The battery of a small quadcopter slides in at the tail and must click home. This spring latch sits under the battery case. Lengths run toward the tail from the case's front peg; heights are from the seat, the underside of the case's ribs.

- Case pegs: 2.0 mm, at 0 and 4 mm. Ribs 1 mm thick at -2.7 and 6.7 mm.
- The case's floor is 3.3 mm above the seat; the grip ends at 35 mm.
- Tail wall: inner face at 23.85 mm, about 1.2 mm thick. Its sill is 2.3 mm below the seat, in an opening 10.8 mm wide.
- The bay's floor is 3.9 mm below the seat.
- The pack can go in 0.6 mm past the click.
- A thumb frees it with less than 5 N, in the same pinch that draws the pack out.
- 100,000 a year.

Spring, catch and thumb tab can be one ABS strip, 8 mm wide and 1.5 mm thick. It is moulded with the gate at the fixed end, so that the plastic flows along the spring.

Two holes of 2.15 mm take the case's pegs, which are staked over it. The rear rib is the fulcrum, and from there the strip runs free through the opening to a tab at 33 mm. Two low ribs under the tab give the thumb a hold.

Two barbs hang 1.9 mm below the strip and overlap the sill by 1.1 mm. Their front slopes at about 22°, so the pack pushes itself over the sill. Their rear faces stand upright, just inside the tail wall.

To lift the barbs by 1.1 mm the thumb needs between 2 and 3 N. At 2.2 N on a 24 mm lever, the stress at the fulcrum is 53 / 3 = 18 MPa. The case's floor limits how far the tab can be lifted.

CAD program (OpenSCAD, mm):

```openscad
// Battery latch. Its two barbs stand just inside the tail wall; the thumb lifts the tab, as far as the case.
// y runs toward the tail, with the case's front peg at y = 38; the seat is at z = 20.5, the strip's upper face.

$fn = 96;
eps = 0.01;

LATCH_Y = [34.5, 71];
LATCH_HALF = 4;
LATCH_Z = 19;
LATCH_T = 1.5;
LATCH_SILL = 18.2;
LATCH_CATCH = 1.1;  // the thumb frees it with 3 N
LATCH_PEGS = [38, 42];
STAKE_D = 2;

catch = 61.8;
low = LATCH_SILL - LATCH_CATCH;

module strip() {
    translate([0, LATCH_Y[0], LATCH_Z])
        linear_extrude(LATCH_T)
            offset(r = 1) offset(delta = -1)
                translate([-LATCH_HALF, 0])
                    square([2 * LATCH_HALF, LATCH_Y[1] - LATCH_Y[0]]);
}

module barb() {
    translate([1.6, 0, 0])
        rotate([90, 0, 90])
            linear_extrude(2.9 - 1.6)
                polygon([
                    [catch - 5.4, LATCH_Z],
                    [catch - 0.6, low],
                    [catch, low],
                    [catch, LATCH_Z + eps],
                    [catch - 5.4, LATCH_Z + eps]
                ]);
}

module rib(back) {
    translate([-3, LATCH_Y[1] - back - 0.6, LATCH_Z - 0.7])
        cube([6, 1.2, 0.7 + eps]);
}

difference() {
    union() {
        strip();
        for (side = [0, 1]) mirror([side, 0, 0]) barb();
        for (back = [0.8, 3.2]) rib(back);
    }
    for (y = LATCH_PEGS)
        translate([0, y, LATCH_Z - eps])
            cylinder(d = STAKE_D + 0.15, h = LATCH_T + 2 * eps);
}
```
